- Carries the printed ratings of an industrial motor for its whole life, readable from the cable side. The printing is a separate job; this is the blank.
- Seat: a flat, painted aluminium wall. Taking the shaft's height as zero, the flat runs from 31 mm below to 28 mm above. Along the motor, 160 mm are free between the front flange and a terminal box.
- The wall reaches 95 °C. Dust, splashes and wiping with oily rags.
- No holes may be made in the wall, since the stator lies close behind it.
- 3,000 a year.

With no holes allowed, the plate has to stick on, and a thin film follows the wall better than sheet metal. PET stands 95 °C and oily rags, and it takes print.

Bare film would have nothing to hold it to the wall, so its whole back carries a permanent acrylic adhesive for painted metal, 0.05 mm thick and rated for at least 120 °C, under a release liner; a common rubber-based label adhesive would creep at 95 °C. The liner stays on through printing. It is peeled off when the plate is fitted, and the plate is then pressed onto the wall, which has first been wiped free of grease.

The blank is 74 x 52 mm and 0.2 mm thick, or 0.25 mm with its adhesive. Its height uses most of the 59 mm flat and stays off the rounded edges, where a film would start to lift. The length could have been greater, but 74 mm gives a usual label shape.

Corners have a 3 mm radius, because a sharp corner is the first place a rag catches. A steel-rule die cuts the outline in one stroke, through film, adhesive and liner, so the adhesive reaches every edge.

The part in build123d (millimetres):

```python
"""Rating plate.

The origin is the centre of its back, which sits 4 mm below the shaft's height; x runs along the motor, y up, z out from the wall.
"""

from build123d import *

PLATE_SIZE = (74, 52, 0.2)  # the film alone; the acrylic adhesive on its back, 0.05 thick, isn't drawn


def corners(x, y):
    return [(x, y), (-x, y), (-x, -y), (x, -y)]


def outline(points, plane=Plane.XY):
    """A sketch through (x, y) or (x, y, corner radius)."""
    turn = sum(a[0] * b[1] - a[1] * b[0] for a, b in zip(points, points[1:] + points[:1]))
    with BuildSketch(plane) as sketch:
        Polygon(*[p[:2] for p in points[::1 if turn > 0 else -1]], align=None)
        for x, y, r in (p for p in points if len(p) > 2):
            fillet(sketch.vertices().sort_by_distance((x, y, 0))[0], r)
    return sketch.sketch


def slab(w, h, r, x=0, y=0):
    return outline([(x + a, y + b, r) for a, b in corners(w / 2, h / 2)])


def prism(sketch, z0, z1, draft=0, mode=Mode.ADD):
    """Extrudes a sketch from z0 to z1; it narrows on the way by the draft."""
    faces = [f if f.normal_at().Z * (z1 - z0) > 0 else -f for f in sketch.moved(Pos(0, 0, z0)).faces()]
    return extrude(faces, amount=abs(z1 - z0), taper=draft, mode=mode)


with BuildPart() as p:
    prism(slab(*PLATE_SIZE[:2], 3), 0, PLATE_SIZE[2])

result = p.part
```
